- Bottom of a chiller's open bath. Full, the bath weighs 85 N; rigid foam supports the floor from below nearly everywhere.
- Datum: centre of its upper face; x right, y back.
- Walls: 1 mm stainless sheet, 170 × 260 mm inside, inner corner radius 10, standing on the floor and welded to it.
- Fittings through it, as x, y and the diameter in the hole: suction -36, 98, 20 mm; delivery 32, 102, 12 mm; temperature probe 0, 91, M6 with a flat seal 11 mm across; coil ends 54, -82 and 54, 43, 14 mm; overflow -25, -107, 12 mm.
- All but the probe are welded in.
- Water or ethanol, -20 to +20 °C; wiped with mild detergent.
- 2,000 a year.

The foam decides the thickness. 85 N over 44,000 mm² is only 2 kPa, and the foam carries it, so the floor needs neither ribs nor folds. I use flat 304 sheet, 1 mm thick like the walls, so both edges melt evenly in the weld.

The plate is 172 × 262 mm with 11 mm corners, which is the walls' outer outline. Walls and floor then end flush, and the seam can be welded from outside all round.

A laser cuts outline and six holes in one setting. Holes for welded fittings are 0.2 mm larger than the fitting, so they drop in by hand and the gap still closes in the weld. The probe's hole is 6.4 mm, well inside its 11 mm seal. With no folds, the plate stays flat under that seal.

The model, in build123d:

```python
"""Tank floor."""

from build123d import *

CUT = Mode.SUBTRACT
SKIN = 1
PORT_X = 32
PORT_Y = 354
TANK_W = 170
TANK_L = 260
TANK_Y = 252
TANK_R = 10
SUCTION, DELIVERY, PROBE = (-36, 350), (PORT_X, PORT_Y), (0, 343)
COIL_OUT = (54, 295)
COIL_IN, OVERFLOW = (54, 170), (-25, 145)
STEM_D = 12
FLOOR_HOLES = {SUCTION: 20.2, DELIVERY: STEM_D + 0.2, PROBE: 6.4, COIL_IN: 14.2, COIL_OUT: 14.2, OVERFLOW: STEM_D + 0.2}


def tank_outline(grow):
    with BuildSketch() as outline:
        RectangleRounded(TANK_W + 2 * grow, TANK_L + 2 * grow, TANK_R + grow)
    return outline.sketch


with BuildPart() as floor:
    with BuildSketch():
        add(tank_outline(SKIN))
        for (x, y), d in FLOOR_HOLES.items():
            with Locations((x, y - TANK_Y)):
                Circle(d / 2, mode=CUT)
    extrude(amount=-SKIN)

result = floor.part
```
